A servo motor drives a robot's gearbox through this small gear. It meshes with three gears at once, each of 54 teeth, module 1 and 20 degrees, with centres 36 mm from the motor's axis. Their faces lie from 1.5 to 8.5 mm beyond the end of the motor shaft. The shaft is 24.9 mm outside and has a 14 H6 bore 17.5 mm deep with a countersunk mouth 15.5 mm wide, and a ball bearing sits on it from 18.5 mm in. The bearing's clearance must not change. Peak torque is 16 N m at up to 4,550 rpm, in oil. The gear enters the mesh endwise and unseen, and service must be able to take it out of the shaft. Production is 800 a year.

The centre distance fixes 18 teeth: (18 + 54) / 2 = 36. They are 8.5 mm long and reach across the gears, with 6 mm in mesh at full height. At 16 N m each of the three meshes carries about 590 N, roughly 320 MPa at the tooth root, so I use 16MnCr5, hobbed and case-hardened. The teeth stay unground and are 0.05 mm thin to allow for that. Their free ends are bevelled to find the mesh.

The shank is pressed in with 0.04 mm of interference. Even at the loosest limits of bore and shank, 0.025 mm remains. That gives about 120 MPa over 14 mm of length and carries some 60 N m, so no key is needed. The shank ends 2 mm short of the bearing and does not swell its seat.

A hole runs through, tapped M5 at the toothed end. An oil pump screwed in there drives the pinion out. The shank is ground, up to a relief behind the teeth.

CAD program (CadQuery, mm):

```python
"""Pinion. The motor shaft ends at z = 114.5: the teeth lie below that height, the shank above it."""

import math
import cadquery as cq


def polar(r, angle, centre=(0, 0)):
    return (centre[0] + r * math.cos(math.radians(angle)), centre[1] + r * math.sin(math.radians(angle)))


MODULE = 1
PINION_TEETH = 18
BACKLASH = 0.05
GEAR_FROM = 106
PINION_FROM = GEAR_FROM
PINION_TO = 114.5
PINION_SHANK_D = 14
PINION_SHANK = 16.5
PINION_PRESS = 0.04
SMALL_LEAD = 0.3
TAP_DRILL = {4: 3.3, 5: 4.2, 6: 5, 8: 6.8, 12: 10.2, 14: 12}


def gear(teeth, low, high):
    """Involute teeth of 20 degrees; one is centred on +x."""
    pitch_r = MODULE * teeth / 2
    base, root, tip = pitch_r * math.cos(math.radians(20)), pitch_r - 1.25 * MODULE, pitch_r + MODULE

    def half(r):
        roll = [math.acos(min(base / v, 1)) for v in (pitch_r, r)]
        return math.degrees((math.pi * MODULE / 2 - BACKLASH) / (2 * pitch_r) + math.tan(roll[0]) - roll[0] - math.tan(roll[1]) + roll[1])

    start = max(base, root)
    radii = [start + (tip - start) * k / 4 for k in range(5)]
    wire = cq.Workplane("XY", origin=(0, 0, low)).moveTo(*polar(root, -half(root)))
    for k in range(teeth):
        a = 360 * k / teeth
        if root < base:
            wire = wire.lineTo(*polar(base, a - half(base)))
        wire = wire.spline([polar(r, a - half(r)) for r in radii[1:]], includeCurrent=True)
        wire = wire.threePointArc(polar(tip, a), polar(tip, a + half(tip)))
        wire = wire.spline([polar(r, a + half(r)) for r in radii[-2::-1]], includeCurrent=True)
        if root < base:
            wire = wire.lineTo(*polar(root, a + half(root)))
        wire = wire.threePointArc(polar(root, a + 180 / teeth), polar(root, a + 360 / teeth - half(root)))
    return wire.close().extrude(high - low)


PINION_R, SHANK_R = MODULE * (PINION_TEETH + 2) / 2, (PINION_SHANK_D + PINION_PRESS) / 2
PINION_TAP, PINION_RELIEF = 8, (13.2, 1.3)  # an oil pump on the M5 bore drives the pinion out again; the wheel runs out in the relief
PINION_PROFILE = [
    (0, PINION_FROM),
    (PINION_R - 2 * MODULE, PINION_FROM),
    (PINION_R, PINION_FROM + 1),  # the bevelled ends of the teeth lead into mesh
    (PINION_R, PINION_TO),
    (PINION_RELIEF[0] / 2, PINION_TO),
    (PINION_RELIEF[0] / 2, PINION_TO + PINION_RELIEF[1]),
    (SHANK_R, PINION_TO + PINION_RELIEF[1]),
    (SHANK_R, PINION_TO + PINION_SHANK - 1),
    (SHANK_R - SMALL_LEAD, PINION_TO + PINION_SHANK),
    (0, PINION_TO + PINION_SHANK),
]

# The teeth stay as hobbed and hardened, with backlash for that; only the shank is ground
pinion = (
    cq.Workplane("XZ")
    .polyline(PINION_PROFILE)
    .close()
    .revolve(360, (0, 0, 0), (0, 1, 0))
    .intersect(gear(PINION_TEETH, PINION_FROM, PINION_TO + PINION_SHANK), clean=True)
    .faces("<Z")
    .workplane(origin=(0, 0, PINION_FROM))
    .cboreHole(TAP_DRILL[5], 5, PINION_TAP)  # a thread is plain, at its major diameter
)

result = pinion
```
